A lidar stands on a post at the front of a robot's hood, on a small box-like pedestal. I need the surface that carries the post.

Origin: the post's axis, at the height of the hood's top. The pedestal's 2 mm aluminium wall has its inner faces at x 62 and y ±62, with inside corners of radius 16. The hood's sheet ends at x −77. The post's foot is a 124 mm disc with a 60 mm bore and four M5 clearance holes on a 108 mm circle, at 0, 90, 180 and 270°; rubber goes under it. The lidar's cable comes down the middle. No hand reaches below once the shell is on the frame.

Somebody may push the lidar's top, 286 mm up, with 100 N. Rain falls on it. 100 a year.

Since nobody can hold a nut underneath, the threads must be in this piece, and that sets its thickness. In 5 mm plate an M5 screw has six threads. The push pulls the far screw with about 100 × 286 / 116 = 247 N, which they carry easily.

The material is 5052 aluminium, which welds to the pedestal's wall and the hood. The plate is laser-cut to fill the wall: 139 mm long, 124 mm wide, with 16 mm radii at the front corners. The rear edge is straight and meets the hood. Its top is flush with the hood.

A 60 mm hole continues the bore of the post's foot for the cable and its plug. The four M5 holes are tapped only after welding, which keeps spatter and distortion out of the threads.

CAD program (build123d, mm):

```python
"""Pedestal top."""

import math
from build123d import *

SKIN = 2
PEDESTAL_BACK, PEDESTAL_X, PEDESTAL_Y, PEDESTAL_T = 97, 238, 64, 5
PEDESTAL_R = 18
LIDAR_X = 174
MAST_BORE = 60
MAST_FOOT_CIRCLE = 108
HIGH = (Align.CENTER, Align.CENTER, Align.MAX)
UP = (0, 0, 1)
AHEAD = (1, 0, 0)
LEFT = (0, 1, 0)


def at(point, z=UP, x=None):
    """A place at this point whose z and x point the given ways."""
    return Plane(point, x_dir=x or (LEFT if abs(z[0]) > 0.9 else AHEAD), z_dir=z).location


def polar(r, angle):
    return r * math.cos(math.radians(angle)), r * math.sin(math.radians(angle))


def circle_of(d, count, z=0, start=0, way=UP):
    return [at((*polar(d / 2, start + 360 * k / count), z), way) for k in range(count)]


def drill(d, depth, places):
    with Locations(*places):
        Cylinder(d / 2, depth, align=HIGH, mode=Mode.SUBTRACT)


with BuildPart() as top:
    with BuildSketch() as plan:
        with Locations((PEDESTAL_BACK - LIDAR_X, 0)):
            Rectangle(PEDESTAL_X - SKIN - PEDESTAL_BACK, 2 * (PEDESTAL_Y - SKIN), align=(Align.MIN, Align.CENTER))
        fillet(plan.vertices().group_by(Axis.X)[-1], PEDESTAL_R - SKIN)
        Circle(MAST_BORE / 2, mode=Mode.SUBTRACT)
    extrude(amount=-PEDESTAL_T)
    drill(5, PEDESTAL_T, circle_of(MAST_FOOT_CIRCLE, 4))

result = top.part
```
